- Bell crank that lifts one front corner of a mower's deck; 1,200 a year.
- Datum: its pivot axis. Positions in mm as (rearward, up), with the deck near the top of its travel.
- Pivot: a hub 30 in diameter, fixed through the crank at (0, 0).
- Lift pin: 8 in diameter at (−17, 72). A tie rod's fork straddles the crank on this pin, with a slot 8 wide and 32 deep.
- Cross tube to the other side: 25 in diameter at (−53, 100).
- Deck pivot: held by an M8 bolt at (240, −48).
- Swing: 42° down and 6° up from this position.
- Load: if the deck jams at this corner, the cross tube brings both sides' actuators to bear on it. Their 2 × 1,800 N peak on a lever arm of up to 74 mm gives 266 N m, or 1,090 N across the arm at the deck pivot.
- Wet grass, stones, rough handling.

Every joint is a hole across one plane, and the fork's slot allows less than 8 mm. A flat 6 mm S235 plate, laser cut, leaves 1 mm each side in the fork and welds readily to hub and tube.

The long arm tapers from a 22 mm radius at the pivot to 14 mm at the deck end, following the bending moment. Just outside the hub it is 42 mm deep, and 1,090 N at 222 mm gives 242,000 / 1,800 mm³ = 134 MPa, against a yield of 235 MPa.

The upper arm is one outline round pivot, lift pin and tube, with radii of 22, 13 and 19 mm. That leaves at least 6 mm of metal round each hole. The two arms meet in a 20 mm fillet, because the jam load tries to open that corner.

The holes are 0.3 mm over their pin, hub, tube and bolt.

The part in FreeCAD (millimetres):

```python
"""Front crank."""

import FreeCAD as App
import Part
from FreeCAD import Vector
from math import acos, atan2, cos, dist, hypot, pi, sin

PLATE_T = 6
ROD_PIN, CROSS_TUBE, ARM_END = (-17, 72), (-53, 100), (240, -48)  # from the pivot
CRANK_ROOT_R = 22
CRANK_END_R = 14
CROSS_TUBE_D = 25
HUB_D = 30
PIN_D = 8
PIN_PLAY = 0.3


def spans(wheels):
    """The direction in which each straight run of a belt faces; wheels are (x, y, r), counter-clockwise."""
    return [atan2(b[1] - a[1], b[0] - a[0]) - acos((a[2] - b[2]) / dist(a[:2], b[:2])) for a, b in zip(wheels, wheels[1:] + wheels[:1])]


def band(wheels):
    """The outline of a band laid round wheels."""
    def on(wheel, angle):
        return Vector(wheel[0] + wheel[2] * cos(angle), wheel[1] + wheel[2] * sin(angle), -PLATE_T / 2)
    angles = spans(wheels)
    edges = []
    for k, wheel in enumerate(wheels):
        wrap = (angles[k] - angles[k - 1]) % (2 * pi)
        edges.append(Part.Arc(on(wheel, angles[k - 1]), on(wheel, angles[k] - wrap / 2), on(wheel, angles[k])).toShape())
        edges.append(Part.LineSegment(on(wheel, angles[k]), on(wheels[(k + 1) % len(wheels)], angles[k])).toShape())
    return Part.Face(Part.Wire(edges))


def bore(center, diameter):
    return Part.makeCylinder(diameter / 2, PLATE_T + 2, Vector(*center, -PLATE_T / 2 - 1))


lever = [(*ROD_PIN, 13), (*CROSS_TUBE, 19)]

root = (0, 0, CRANK_ROOT_R)
arm_plate = band([root, (*ARM_END, CRANK_END_R)]).extrude(Vector(0, 0, PLATE_T))
lever_plate = band([root, *lever]).extrude(Vector(0, 0, PLATE_T))
part = arm_plate.fuse(lever_plate).removeSplitter()

# the upright edge in the crook between arm and lever
crook = []
for e in part.Edges:
    c = e.CenterOfMass
    if abs(c.z) < 1e-4 and c.x > 0 and c.y > 0 and hypot(c.x, c.y) < 2 * CRANK_ROOT_R:
        crook.append(e)
part = part.makeFillet(20, crook)

holes = [bore((0, 0), HUB_D + PIN_PLAY)]
holes += [bore(p, PIN_D + PIN_PLAY) for p in (ROD_PIN, ARM_END)]
holes.append(bore(CROSS_TUBE, CROSS_TUBE_D + PIN_PLAY))

result = part.cut(holes)
Part.show(result)
```
